- Job: it joins a robot's neck shaft to its driving gear through a slip clutch, and carries the stop pin for the head's turn.
- Datum: underside of the fixed neck plate, on the shaft's axis; distances run down.
- Shaft: 25 mm, ending at 38, with M4 cross threads at 32.5. A bearing's inner ring ends 2 mm above the datum.
- Gear: 8 wide, from 8 to 16, bore 35.15; it must be able to slip.
- Friction ring: 88 outside, 56 inside, 1 thick, glued above the gear.
- Below the gear: a washer, a disc spring of 135 N, and an M35 x 1.5 round nut between about 19 and 27.
- Stop pin: 6 m6, 41 mm off the axis, a quarter turn from the shaft's cross threads, reaching up into a slot in the plate, which is 4 mm thick.
- A visitor may twist the head with 8.3 N m against the stop.
- Room: radius 55, where the pinion's boss stands; from 32 down, radius 25, where a frame bar crosses.
- Output: 100 a year.

The parts stack up on one axis, so this is a turned piece: a sleeve with a flange on top. I choose 6061 bar.

The flange is 94 mm across and 6 mm thick. It backs the whole friction ring and still reaches the stop pin's radius. It runs 1 mm under the plate, and a boss 30 mm across passes up to the bearing's inner ring.

The pin is pressed into the flange, on the shaft's side of the clutch, so a visitor's twist against the stop bypasses the gear teeth. It sees 8.3/0.041 = 200 N, which makes about 39 MPa at the edge of its hole.

The gear rides on the 35 mm sleeve, which is threaded lower down for the nut. The end is reduced to 33 mm, so the nut slides over it to its thread. Two M4 screws cross that end into the shaft. On the bare round their flat heads, 7 mm across, would stand 16.5 - √(16.5² - 3.5²) = 0.4 mm clear at the edges, and the screws could bed in and work loose. So each hole has a spot face 0.4 mm deep, which gives a flat 2 × √(16.5² - 16.1²) = 7.2 mm wide. It is 7.5 mm across, to stop short of the chamfer at the sleeve's end.

CAD program (build123d, mm):

```python
"""Pan hub. The driven half of the slip clutch. It carries the stop pin, so that a knock on the stop passes the gears by.
z runs up, and the neck plate's underside lies at z = 740: a distance down from it is 740 - z."""

from build123d import *

SIDES = (-1, 1)  # the two cross screws, on opposite sides along y
LEAD_IN = 0.5
NECK_PLATE_Z = 740
PAN_BEARING = (25, 42, 9)
GEAR_Z = 724
GEAR_W = 8
SHAFT_Z0 = 702
STOP_R = 41
SLEEVE_D = 35
SLEEVE_END_D = 33
SLEEVE_SCREW_Z = 707.5
SCREW_SEAT = (7.5, 0.4)  # spot face under a flat head of 7: diameter, depth
CLUTCH_D = 94
LINING = (56, 88, 1)
STOP_PIN_SEAT = 5.98
CUT = Mode.SUBTRACT
Y = Vector(0, 1, 0)
Z = Vector(0, 0, 1)


def rod(d, at, way, length):
    return Solid.make_cylinder(d / 2, length, Plane(at, z_dir=way))


def facing(at, way):
    return Plane(at, z_dir=way).location


def bore(d, places, depth, above=0):
    """Holes into the part being built, against the z of each place."""
    add([at * rod(d, (0, 0, above), -Z, depth + above) for at in places], mode=CUT)


def on_z(points, z, way=1):
    return [facing((x, y, z), Z * way) for x, y in points]


SLEEVE_SCREWS = [facing((0, s * SLEEVE_END_D / 2, SLEEVE_SCREW_Z), Y * s) for s in SIDES]


def lathe_part(profile):
    with BuildPart() as p:
        with BuildSketch(Plane.XZ):
            Polygon(*profile, align=None)
        revolve(axis=Axis.Z)
    return p.part


JOURNAL = PAN_BEARING[0] / 2
CLUTCH_Z0 = GEAR_Z + GEAR_W + LINING[2]
CLUTCH_Z1 = NECK_PLATE_Z - 1
SLEEVE_Z0 = SHAFT_Z0 + 1
THREAD_Z0 = SLEEVE_SCREW_Z + 4.5
PAN_HUB_PROFILE = [(JOURNAL, SLEEVE_Z0 + LEAD_IN), (JOURNAL + LEAD_IN, SLEEVE_Z0), (SLEEVE_END_D / 2 - LEAD_IN, SLEEVE_Z0), (SLEEVE_END_D / 2, SLEEVE_Z0 + LEAD_IN), (SLEEVE_END_D / 2, THREAD_Z0),
                   (SLEEVE_D / 2, THREAD_Z0 + 1), (SLEEVE_D / 2, CLUTCH_Z0), (CLUTCH_D / 2, CLUTCH_Z0), (CLUTCH_D / 2, CLUTCH_Z1), (15, CLUTCH_Z1), (15, NECK_PLATE_Z + 2),
                   (JOURNAL + LEAD_IN, NECK_PLATE_Z + 2), (JOURNAL, NECK_PLATE_Z + 2 - LEAD_IN)]

with BuildPart() as p:
    add(lathe_part(PAN_HUB_PROFILE))
    bore(4.1, SLEEVE_SCREWS, 6)
    bore(SCREW_SEAT[0], SLEEVE_SCREWS, SCREW_SEAT[1], 1)
    bore(STOP_PIN_SEAT, on_z([(-STOP_R, 0)], CLUTCH_Z1), CLUTCH_Z1 - CLUTCH_Z0)

result = p.part
```
